This cover closes the near end of a mobile robot's base, from the bumper's top at 56.5 mm above the floor to a ledge at 270 mm, and wraps round both corners to meet flat side panels at y −215; its outer faces are to lie at x ±300 and y −425 from the robot's centre, with R120 corners. M4 nuts sit behind it at y −227, 76 and 221 mm high on both sides. Openings are needed for four sensors, 14 mm wide and 85 to 112 mm high, at x ±93 and 48° round each corner, for a control panel 373 mm wide that stands behind it from 160 mm up, and for a scanner in the right corner, to be open over 44° from 248 mm up; it meets knocks and cleaning, and 120 are made yearly.

The shape is a flat strip bent round two corners, so I cut it flat and roll it. DC01 at 1.52 mm rolls well to R120, and the curved corners stiffen it against knocks. Every opening, also those in the corners, is laser cut in the flat blank, where one set-up reaches them all.

The panel's window is 365 mm wide and starts at 168 mm. It is smaller than the panel behind it by 4 mm at each side and 8 mm below, which hides the panel's edge. It stays open at the top, with R12 corners below. Sensor windows are 15 mm wide, half a millimetre more than the sensor on each side.

Four M4 screws sit in the flanks near the seams, so the front has none and the cover slides off endways. The legs stop half a millimetre short of the seam line. Cut edges are broken by 0.25 mm before rolling, so that the powder coat holds on them.

The model, in CadQuery:

```python
"""Panel cover."""

import math
import cadquery as cq

WIDTH, CORNER = 600, 120
LENGTH = 850
SKIN = 1.52
PLATE = 3.42
SEAM = 1  # gap between covers
EDGE_BREAK = 0.25  # on the edges of outline and windows
FLOOR_Z = 24
COVER_Z = 57
LEDGE_Z = 270
SLOT_Z = 278
BAND_Z = 322
BASE_SEAM_Y = 215
CLEAR = {2: 2.4, 3: 3.4, 4: 4.5, 5: 5.5, 6: 6.6, 8: 9, 10: 11}


def polar(radius, angle):
    return radius * math.cos(math.radians(angle)), radius * math.sin(math.radians(angle))


def both(half):
    return -half, half


FLOOR_TOP = FLOOR_Z + PLATE
SENSOR = (14, 32)
SENSOR_Z = (85, 112)
LIDAR_Z = 238
OUTRIGGER_HALF = (LEDGE_Z - FLOOR_TOP) / 2
OUTRIGGER_MIDDLE = FLOOR_TOP + OUTRIGGER_HALF
COVER_SCREW_Y, COVER_SCREW_Z = BASE_SEAM_Y + 12, both(OUTRIGGER_HALF - 49)
PANEL = (365, 110)
WINDOW_DEPTH = 20

# centres of the rounded corners
BEND_X, BEND_Y = WIDTH / 2 - CORNER, CORNER - LENGTH / 2


def u_skin(seam_y, z0, z1):
    """A sheet rolled round both near corners."""
    x, y, near = WIDTH / 2, -seam_y - SEAM / 2, -LENGTH / 2
    return (
        cq.Workplane("XY", origin=(0, 0, z0))
        .moveTo(-x, y)
        .lineTo(-x, BEND_Y)
        .tangentArcPoint((-BEND_X, near), relative=False)
        .lineTo(BEND_X, near)
        .tangentArcPoint((x, BEND_Y), relative=False)
        .lineTo(x, y)
        .lineTo(x - SKIN, y)
        .lineTo(x - SKIN, BEND_Y)
        .tangentArcPoint((BEND_X, near + SKIN), relative=False)
        .lineTo(-BEND_X, near + SKIN)
        .tangentArcPoint((SKIN - x, BEND_Y), relative=False)
        .lineTo(SKIN - x, y)
        .close()
        .extrude(z1 - z0)
    )


def end_cover():
    cover = u_skin(BASE_SEAM_Y, COVER_Z, LEDGE_Z)

    sensor = cq.Workplane("XY").box(SENSOR[0] + 1, WINDOW_DEPTH, SENSOR_Z[1] - SENSOR_Z[0])
    sensor = sensor.translate((0, 0, sum(SENSOR_Z) / 2))
    for x in both(93):
        cover = cover.cut(sensor.translate((x, -LENGTH / 2, 0)))
    for side in (-1, 1):
        cover = cover.cut(
            sensor.translate((0, -CORNER, 0))
            .rotate((0, 0, 0), (0, 0, 1), side * 48)
            .translate((side * BEND_X, BEND_Y, 0))
        )

    lidar = (
        cq.Workplane("XY", origin=(BEND_X, BEND_Y, LIDAR_Z + 10))
        .polyline([(0, 0), *[polar(CORNER + 15, side - 45) for side in both(22)]])
        .close()
        .extrude(SLOT_Z - LIDAR_Z - 10)
    )
    screws = (
        cq.Workplane("YZ")
        .pushPoints([(-COVER_SCREW_Y, OUTRIGGER_MIDDLE + z) for z in COVER_SCREW_Z])
        .circle(CLEAR[4] / 2)
        .extrude(WIDTH / 2 + 1, both=True)
    )
    return cover.cut(lidar).cut(screws)


def is_rim(edge):
    """Edges of outline and windows, without screw holes, edges across the sheet and bend lines."""
    centre = edge.Center()
    on_bend_line = abs(abs(centre.x) - BEND_X) < 0.01 or abs(centre.y - BEND_Y) < 0.01
    return edge.Length() > 1.5 * SKIN and not edge.IsClosed() and not on_bend_line


panel_z = (SLOT_Z - PANEL[1], BAND_Z)
panel_window = (
    cq.Workplane("XY")
    .box(PANEL[0], WINDOW_DEPTH, panel_z[1] - panel_z[0])
    .edges("|Y")
    .fillet(12)
    .translate((0, -LENGTH / 2, sum(panel_z) / 2))
)

cover = end_cover().cut(panel_window)
result = cover.edges().filter(is_rim).chamfer(EDGE_BREAK)
```
